This is the platform that a customer's camera is screwed to, on top of a small tilting cradle. The datum is the centre of its upper face; x runs along the tilt axis, which lies 28.6 mm below.
- Camera: up to 907 g, held by a 1/4 in screw from below, with a choice of positions front to back. At least 70 × 45 mm of platform is wanted, and nothing may stand above the face.
- Two side plates support it 6.35 mm below the face. Each has two tabs, 12.7 × 6.35 mm, centred at x = ±34.29, y = ±16.65 mm, and a 2.3 mm pilot hole in its edge at y = 0, for an ST2.9 countersunk screw with a 90° head 5.5 mm across.
- At full backward tilt the rear edge nears the yoke's foot; keep to 54 mm front to back.
- The cradle tilts up to 63° forward. The tilt servo lies beneath the platform, its case sloping down to the front at 45° with its upper side 9.9 mm from the tilt axis. Allow for a camera screw's head 12.5 mm across and 6.35 mm high.
- Students may knock its side with 50 N.
- Production is 500 a year, for indoor use.

The supports' height calls for a 6.35 mm plate, and ABS sheet is ample. With 8.9 N in the middle of a 68.6 mm span, the bending moment is 153 N mm. Across the line of camera holes the section modulus is about 216 mm³, so the stress is 0.7 MPa.

The plate is routed 80 × 52 mm. The length leaves 2.4 mm of plastic outside the slots, and the depth stays inside the 54 mm limit. Four slots take the tabs with 0.15 mm of play per side. They have corner reliefs for the round cutter and a lead-in underneath, where the tabs enter.

Three 6.6 mm holes, at the centre, 10.2 mm behind it and 9 mm in front, let the user bring the camera's weight near the axis. The tilt servo sets the front hole's place: 20 mm out, the camera screw's head would meet it at 57° forward, 6° short of the 63°. At 63° the plate leans 18° to the servo's upper side. Measured square to the plate and along it, the head's lower front edge is 15.9 and 15.25 mm from the tilt axis. It therefore passes 15.9 cos 18° − 15.25 sin 18° = 10.4 mm from the axis, and clears the servo's 9.9 mm by 0.5 mm. The thickest sheet, 6.67 mm, takes 0.3 mm of that. Between the front and middle holes 2.4 mm of plastic remains. The two fixing holes are countersunk to 6.3 mm so the heads sit below the face.

The model, in CadQuery:

```python
"""Top plate, modelled upside down: the platform's upper face lies on z = 0, and its underside is up. The front is toward -y."""

import cadquery as cq

SHEET = 6.35  # 6.03 to 6.67 as delivered; the slots follow this size, so set it to each delivery
TAB_L = 12.7
TAB_PLAY = 0.15  # each side of a tab in its slot
LEAD_IN = 0.4  # chamfer at the slots' mouths
SLOT_MOUTH_R = 1  # corner of a slot's lead-in
RELIEF_D = 1.6  # lets a square tab into a routed corner
RELIEF_IN = 0.5  # the relief's centre from both walls
NO4_CLEAR = 3.3
NO4_SINK_D = 6.3
CHEEK_GAP = 62.23  # between the side plates' inner faces
TAB_FROM = 10.3
TOP_L, TOP_W, TOP_R = 80, 52, 3.2
PAYLOAD_D, PAYLOAD_HOLES = 6.6, (10.2, 0, -9)  # clearance for 1/4-20 camera screws; the front one's head just clears the tilt servo at 63 forward
CHEEK_SPAN = CHEEK_GAP + SHEET
SLOT_L, SLOT_W = TAB_L + 2 * TAB_PLAY, SHEET + 2 * TAB_PLAY
SIDES = (-1, 1)
CORNERS = [(-1, -1), (1, -1), (1, 1), (-1, 1)]


def relief_centres(corners):
    """corners: each inside corner's x and y, and the signs of the way into the open."""
    return [(x + i * RELIEF_IN, y + j * RELIEF_IN) for x, y, i, j in corners]


def slot_corners(length, width):
    return [(i * length / 2, j * width / 2, -i, -j) for i, j in CORNERS]


TOP_SLOTS = [(i * CHEEK_SPAN / 2, j * (TAB_FROM + TAB_L / 2)) for i, j in CORNERS]
TOP_SCREWS = [(i * CHEEK_SPAN / 2, 0) for i in SIDES]


def slot_cutter(length, width):
    """A tab's slot through the sheet, with corner reliefs, and a lead-in on the upper side."""
    mouth = (
        cq.Sketch()
        .rect(length + 2 * LEAD_IN, width + 2 * LEAD_IN)
        .vertices()
        .fillet(SLOT_MOUTH_R)
    )
    lead_in = (
        cq.Workplane("XY")
        .workplane(offset=SHEET)
        .placeSketch(mouth)
        .extrude(-LEAD_IN, taper=45)
    )
    return (
        cq.Workplane("XY")
        .rect(length, width)
        .extrude(SHEET)
        .pushPoints(relief_centres(slot_corners(length, width)))
        .circle(RELIEF_D / 2)
        .extrude(SHEET)
        .union(lead_in)
    )


top = (
    cq.Workplane("XY")
    .box(TOP_L, TOP_W, SHEET, centered=(True, True, False))
    .edges("|Z")
    .fillet(TOP_R)
)

slot = slot_cutter(SLOT_W, SLOT_L)
for x, y in TOP_SLOTS:
    top = top.cut(slot.translate((x, y, 0)))

top = (
    top.faces(">Z")
    .workplane(origin=(0, 0, 0))
    .pushPoints([(0, y) for y in PAYLOAD_HOLES])
    .hole(PAYLOAD_D)
    .faces("<Z")
    .workplane(origin=(0, 0, 0))
    .pushPoints(TOP_SCREWS)
    .cskHole(NO4_CLEAR, NO4_SINK_D, 90)
)

result = top
```
